Three of these a year hold ultrasonic sensors upright near the rim of a robot's platform. Measure from the platform's upper face, the sensor's centreline and the part's front face.

The sensor board is 45.7 mm wide and 21.3 mm high, with its centre 29 mm up. It stands on bought spacers 5 mm in front of the part. Its two 3.2 mm holes lie on a diagonal, 20.3 mm to the side and 8.1 mm up or down from its centre: seen from the front, upper right and lower left. Three pins point down from the board and end 11 mm above the platform; their soldered wires, 1.2 mm thick each, must run inward behind the part without chafing. M3 bolts hold it to the platform 12 mm either side of the centreline, 9.5 mm behind the front face. The next platform is 51 mm up. Loads are only the sensor's few grams and an occasional knock.

An upright face on a flat foot is simply a piece of angle. I saw it 46 mm long from 40 × 15 × 3 mm aluminium section and drill it, with no bending or milling. The 40 mm leg just covers the top of the board, at 39.7 mm, and protects its back.

Two 3.2 mm holes match the board's diagonal. The foot points inward, away from the rim, and has two 3.4 mm holes for the bolts.

The wires need a way through, because going round the end would leave them exposed at the rim. A 6 mm hole, 7.5 mm up, lies just below the pins and passes all three. It is countersunk to 7 mm on both sides so that no sharp edge bears on the insulation, which saves a grommet. Tumbling takes off the remaining burrs.

CAD program (OpenSCAD, mm):

```openscad
// Ranger bracket. The angle's heel lies along x; y runs up the face plate and z along the foot.

$fn = 96;
eps = 0.01;

M3_CLEAR = 3.4;
RANGER_H = 29;
STAND_W = 46;
STAND_H = 40;
STAND_FOOT = 15;
STAND_T = 3;
STAND_FEET = [for (x = [-12, 12]) [x, 9.5]];
WIRE_HOLE_D = 6;
WIRE_HOLE_H = 7.5;
WIRE_SINK_D = 7;
RANGER_HOLES = [for (s = [1, -1]) [s * 20.3, s * 8.1]];
RANGER_HOLE_D = 3.2;

// no edge bears on the wires
module wire_hole() {
    r = WIRE_HOLE_D / 2;
    sink_r = WIRE_SINK_D / 2;
    sink = sink_r - r;
    rotate_extrude()
        polygon([
            [0, -eps],
            [sink_r + eps, -eps],
            [r, sink],
            [r, STAND_T - sink],
            [sink_r + eps, STAND_T + eps],
            [0, STAND_T + eps]
        ]);
}

module bracket() {
    difference() {
        translate([-STAND_W / 2, 0, 0])
            union() {
                cube([STAND_W, STAND_H, STAND_T]);
                cube([STAND_W, STAND_T, STAND_FOOT]);
            }
        for (p = RANGER_HOLES)
            translate([-p[0], RANGER_H + p[1], -eps])
                cylinder(d = RANGER_HOLE_D, h = STAND_T + 2 * eps);
        translate([0, WIRE_HOLE_H, 0])
            wire_hole();
        for (p = STAND_FEET)
            translate([p[0], -eps, p[1]])
                rotate([-90, 0, 0])
                    cylinder(d = M3_CLEAR, h = STAND_T + 2 * eps);
    }
}

bracket();
```
